A heavy robot arm stands on a carriage deck of 40 mm steel plate, 1,325 x 950 mm. I want a raised seat under each side of its foot, two a set and 240 a year.

Origin at the arm's upright axis on the deck's top, x to the side, y along the seat. The foot has two pads a side, 64 wide in x and 125 long, centred at x = 300, y = ±192. Its M20 bolts are at x = 302, y = ±160 and ±225, and reach 26.5 mm below the pads. A 16 mm dowel at x = 322, y = 0 locates it.

When the arm stops hard, a bolt pulls with up to 17 kN, and the arm's turning puts 19 kN sideways on the dowel if friction fails. Both seats must end up in one plane. Our router can't drive a face mill. Stay between x = 195 and 435, and at most 40 mm high.

Facing a whole deck with a small end mill would take far too long, so only two narrow bars stand up to be faced. Each is S235 flat bar, 90 x 520 mm and 30 mm high when finished. It covers the pads with 13 mm to spare at the sides and 5.5 mm at the ends.

Height follows from the bolts. They reach 26.5 mm down, so in 30 mm they never touch the deck, and M20 has more than one diameter of thread. The dowel's 19 kN over some 28 mm of hole is 42 MPa of bearing pressure.

The bars are sawn, welded to the deck and stress relieved with it, with 5 mm left on top. Then both are faced in one set-up, which puts them in one plane. Threads and dowel hole come last, to the arm's pattern. All of them go right through the bar, and their drills run 10 mm on into the deck. They need a blind-hole tap, which in M20 has up to 7.5 mm of lead, and without that room full thread would end at 22.5 mm and the bolts would jam before they clamp.

CAD program (build123d, mm):

```python
"""Sole.

The origin is the middle of its underside, which lies on the deck at x = 300, y = 0 from the arm's axis.
BASE_SPOTS and BASE_DOWEL_Y count from the arm's axis in the arm's own directions: there x runs along the seat, and y to the side.
"""

import math
from typing import NamedTuple
from build123d import *

WELD_STOCK = 5  # on each face that is milled after welding
SOLE_X, SOLE_W, SOLE_L, SOLE_T = 300, 90, 520, 30
BASE_SPOTS = [(x * side, 302 * hand) for x in (160, 225) for side in (-1, 1) for hand in (-1, 1)]
BASE_DOWEL_Y, BASE_DOWEL = 322, 16
PITCH = {4: 0.7, 5: 0.8, 6: 1, 8: 1.25, 10: 1.5, 12: 1.75, 16: 2, 20: 2.5, 24: 3}
CLEARANCE = {4: 4.5, 5: 5.5, 6: 6.6, 8: 9, 10: 11, 12: 13.5, 16: 17.5, 20: 22, 24: 26}
TAP_DRILL = {4: 3.3, 5: 4.2, 6: 5, 8: 6.8, 10: 8.5, 12: 10.2, 16: 14, 20: 17.5, 24: 21}
COUNTERBORE = {5: 10, 6: 11, 8: 15, 10: 18, 12: 20, 16: 26, 20: 36}
X, Y, Z = Vector(1, 0, 0), Vector(0, 1, 0), Vector(0, 0, 1)


def facing(out, origin=(0, 0, 0), across=None):
    """A plane whose z is out."""
    return Plane(origin=origin, x_dir=across or (Y if abs(out.X) > 0.9 else X), z_dir=out)


def outline(points):
    """A face through (x, y) corners; (x, y, r) rounds that corner."""
    corners, ends = [Vector(p[0], p[1]) for p in points], []
    for k, here in enumerate(corners):
        back, on = (corners[k - 1] - here).normalized(), (corners[(k + 1) % len(corners)] - here).normalized()
        r, half = points[k][2] if len(points[k]) > 2 else 0, math.radians(back.get_angle(on)) / 2
        ends.append((here + back * (r / math.tan(half)), here + (back + on).normalized() * (r / math.sin(half) - r), here + on * (r / math.tan(half))) if r else (here, None, here))
    edges = []
    for (a, middle, b), (c, _, _) in zip(ends, ends[1:] + ends[:1]):
        edges += [Edge.make_three_point_arc(a, middle, b)] if middle is not None else []
        edges += [Edge.make_line(b, c)] if (c - b).length > 1e-6 else []
    return Face(Wire(edges))


def oblong(x0, x1, y0, y1, r=0):
    return [(x0, y0, r), (x1, y0, r), (x1, y1, r), (x0, y1, r)]


def centred(w, h, r=0, x=0, y=0):
    return oblong(x - w / 2, x + w / 2, y - h / 2, y + h / 2, r)


def slab(sketch, low, high, plane=Plane.XY, mode=Mode.ADD):
    """Extrudes a sketch between two heights over its plane."""
    face = outline(sketch) if isinstance(sketch, list) else sketch
    extrude(plane.offset(low) * face, high - low, dir=plane.z_dir, mode=mode)


class Holes(NamedTuple):
    """Like holes, with their mouths at the points and out pointing away from the metal.

    clear, sink and tap are named by their thread; drill, ream and bore by their diameter; face clears a round seat of that diameter.
    sunk: the depth of a counterbore. over: how high the metal stands above the mouth beforehand. cast: the hole that is there already.
    lead: the chamfer that leads a bearing or seal in.
    """
    kind: str
    d: float
    at: list
    out: Vector
    depth: float
    sunk: float = 0
    through: bool = False
    over: float = 0
    cast: float = 0
    lead: float = 0

    def profile(self):
        top, bottom = self.over + 0.01, -self.depth - 0.01 * (self.through or self.kind in ("clear", "sink"))
        r = (CLEARANCE[self.d] if self.kind in ("clear", "sink") else self.d) / 2
        if self.kind == "sink":
            wall = [(1.12 * self.d + top, top), (r, r - 1.12 * self.d), (r, bottom)]
        elif self.kind == "clear" and (self.sunk or self.over):
            wall = [(COUNTERBORE[self.d] / 2, top), (COUNTERBORE[self.d] / 2, -self.sunk), (r, -self.sunk), (r, bottom)]
        elif self.lead:
            wall = [(r + self.lead + top, top), (r, -self.lead), (r, bottom)]
        else:
            wall = [(r, top), (r, bottom)]
        if self.kind == "tap" and not self.through:
            r, bottom = TAP_DRILL[self.d] / 2, bottom - 2 * PITCH[self.d]
            wall += [(r, -self.depth), (r, bottom)]
        pointed = self.kind in ("tap", "drill", "ream") and not self.through
        return [(0, top), *wall, (0, bottom - 0.6 * r * pointed)]

    def seats(self, frame=Location(), lift=0):
        """Where the screws, nuts or washers of these holes lie."""
        return [frame * facing(self.out, Vector(p) + self.out * (lift - self.sunk)).location for p in self.at]

    def threads(self):
        return [{"male": False, "d": self.d, "pitch": PITCH[self.d], "from": tuple(p), "to": tuple(Vector(p) - self.out * self.depth)} for p in self.at]


class Flat(NamedTuple):
    """A milled oblong seat about the plane's origin; the metal stood over it by that much."""
    plane: Plane
    w: float
    h: float
    over: float
    corner: float = 10


class Spigot(NamedTuple):
    """A milled face out to that diameter, on which a pilot of diameter d is left standing."""
    plane: Plane
    d: float
    outside: float
    over: float


def room(feature):
    """The solids that a feature takes away."""
    if isinstance(feature, Flat):
        return [Solid.extrude(feature.plane * outline(centred(feature.w, feature.h, feature.corner)), feature.plane.z_dir * (feature.over + 0.01))]
    if isinstance(feature, Spigot):
        return [feature.plane.location * Solid.revolve(Plane.XZ * outline(oblong(feature.d / 2, feature.outside / 2, 0, feature.over)), 360, Axis.Z)]
    hole = Solid.revolve(Plane.XZ * outline(feature.profile()), 360, Axis.Z)
    return [facing(feature.out, p).location * hole for p in feature.at]


def cut(*features):
    add([solid for feature in features for solid in room(feature)], mode=Mode.SUBTRACT)


def taps(d, at, out, depth, through=False):
    return Holes("tap", d, at, out, depth, through=through)


SOLE_CUTS = [Flat(Plane.XY.offset(SOLE_T), SOLE_W + 8, SOLE_L + 40, WELD_STOCK), taps(20, [(y - SOLE_X, x, SOLE_T) for x, y in BASE_SPOTS if y > 0], Z, SOLE_T, True),
             Holes("ream", BASE_DOWEL, [(BASE_DOWEL_Y - SOLE_X, 0, SOLE_T)], Z, SOLE_T, through=True)]

with BuildPart() as sole:
    slab(centred(SOLE_W, SOLE_L), 0, SOLE_T)
    cut(*SOLE_CUTS)

result = sole.part
```
